- Four of these carry an action camera's platform above the top deck of a quadcopter and keep rotor vibration, about 200 Hz in hover, out of the picture.
- Both plates are 1.5 mm thick with 6 mm holes, one above the other, 6.5 mm apart face to face.
- The four stand on a 31.4 x 22.6 mm rectangle.
- Camera and platform weigh 123 g together and press with about 4.8 N in a 4 g climb, shared by the four.
- The platform should be able to move about 2 mm up and down. Nothing rigid may bridge the plates.
- Another part sits 1.8 mm below the lower plate; stay clear of it.
- Outdoor use, hot and cold. Quantity: 12,000 a year.

Soft in the middle and firm in the plates: that makes a slim waist with a groove and a flange at each end, in silicone of 30 Shore A, which stays soft in the cold.

The groove's neck is 6.4 mm in a 6 mm hole and 1.3 mm long on a 1.5 mm plate, so it grips both ways. The 9.2 mm flange folds through the hole because the damper is hollow, and then stands 1.4 mm beyond the plate.

Between the plates, a waist 5.2 mm across and 4.5 mm long joins two shoulders, each 8 mm across and 1 mm thick. The 3.2 mm bore runs straight through, which leaves the waist a 1 mm wall. Its ends are rounded by 0.5 mm, so that no tear starts in a sharp corner.

It is pressed round a core pin between two jaws. The jaws open first, then the piece is drawn off the pin, which is straight.

I estimate that the loaded platform bounces at about 50 Hz and that a damper pulls out at about 9 N. The waist gives each damper about 3 N/mm, so that 2 mm of rise takes about 6 N, and a 4 g climb presses the platform down by about 0.4 mm. A barrel that swells from 8 to 9.8 mm would be too stiff: at about 9 N/mm, 2 mm of rise would take about 18 N on each damper, and the platform might come off after about 1 mm, half the rise it should have. All of this needs a test.

CAD program (OpenSCAD, mm):

```openscad
// Damper.

$fn = 96;

PLATE_T = 1.5;
DAMPER_GAP = 6.5;
DAMPER_FLANGE_D = 9.2;
DAMPER_FLANGE_T = 1.4;
DAMPER_SEAT_D = 8;
DAMPER_WAIST_D = 5.2;
DAMPER_BORE = 3.2;
DAMPER_NECK_D = 6.4;
DAMPER_NIP = 0.2;
DAMPER_SHOULDER_T = 1; // between plate and waist; the waist is slim so that the platform can rise 2 mm before a damper pulls out
DAMPER_EDGE_R = 0.5;

eps = 0.01;

seat = DAMPER_GAP / 2;
shoulder = seat - DAMPER_SHOULDER_T;
neck = seat + PLATE_T - DAMPER_NIP;
end = seat + PLATE_T + DAMPER_FLANGE_T;

// A rectangle across the axis, from y0 up to y1.
module band(d, y0, y1) {
    translate([-d / 2, y0]) square([d, y1 - y0]);
}

// The shape and its mirror image below the middle.
module both_ends() {
    children();
    mirror([0, 1]) children();
}

// The damper's outside, about its middle: a waist, then a shoulder, a groove and a flange at each end.
module damper_section() {
    offset(r = -DAMPER_EDGE_R) offset(delta = DAMPER_EDGE_R) {
        band(DAMPER_WAIST_D, -seat + eps, seat - eps);
        both_ends() band(DAMPER_SEAT_D, shoulder, seat);
    }
    both_ends() {
        band(DAMPER_NECK_D, seat - eps, neck + eps);
        offset(r = DAMPER_EDGE_R) offset(delta = -DAMPER_EDGE_R)
            band(DAMPER_FLANGE_D, neck, end);
    }
}

module damper() {
    rotate_extrude()
        intersection() {
            damper_section();
            // everything outside the bore
            translate([DAMPER_BORE / 2, -end - 1])
                square([DAMPER_FLANGE_D, 2 * end + 2]);
        }
}

damper();
```
